The arm of a friction-held lamp is a pair of flat steel bars, each 19 mm wide with a round end. The friction washer at the main pivot is 34 mm across, so the bar cannot back it alone. This part gives the washer a full, flat face that moves with the bar.

- It sits between bar and washer, on an M6 bolt.
- Springs press the stack with 1,100 N.
- It passes up to 5.2 N m of friction torque into the bar and must not turn on it.
- The spacing of the bars will be set to suit its thickness, up to 2 mm.
- The washer's face must be flat, smooth and free of oil.
- Two go into each lamp, 4,000 a year.

A 35 mm face backs the whole washer with 0.5 mm to spare all round. The 6.2 mm bore clears the bolt.

The washer overhangs the bar's edge by 7.5 mm at a pressure of about 1.25 MPa. The disc bends there with 1.25 × 7.5² / 2 = 35 N mm per mm of edge. At 1.6 mm thick that is about 82 MPa, which S355 carries easily.

The back is flat over 24 mm, wider than the bar, and gives a land for spot welds that carry the torque. Outside that it tapers to 0.8 mm at the rim. The disc is turned from bar, and its face is ground flat for the leather.

The part in CadQuery (millimetres):

```python
"""Shoulder disc."""

import cadquery as cq

DISC_D, DISC_T, DISC_CROWN_D, DISC_RIM = 35, 1.6, 24, 0.8
SHOULDER_HOLE = 6.2

result = (
    cq.Workplane("XZ")
    .polyline([
        (SHOULDER_HOLE / 2, 0),
        (DISC_D / 2, 0),
        (DISC_D / 2, DISC_RIM),
        (DISC_CROWN_D / 2, DISC_T),
        (SHOULDER_HOLE / 2, DISC_T),
    ])
    .close()
    .revolve(360, (0, 0, 0), (0, 1, 0))
)
```
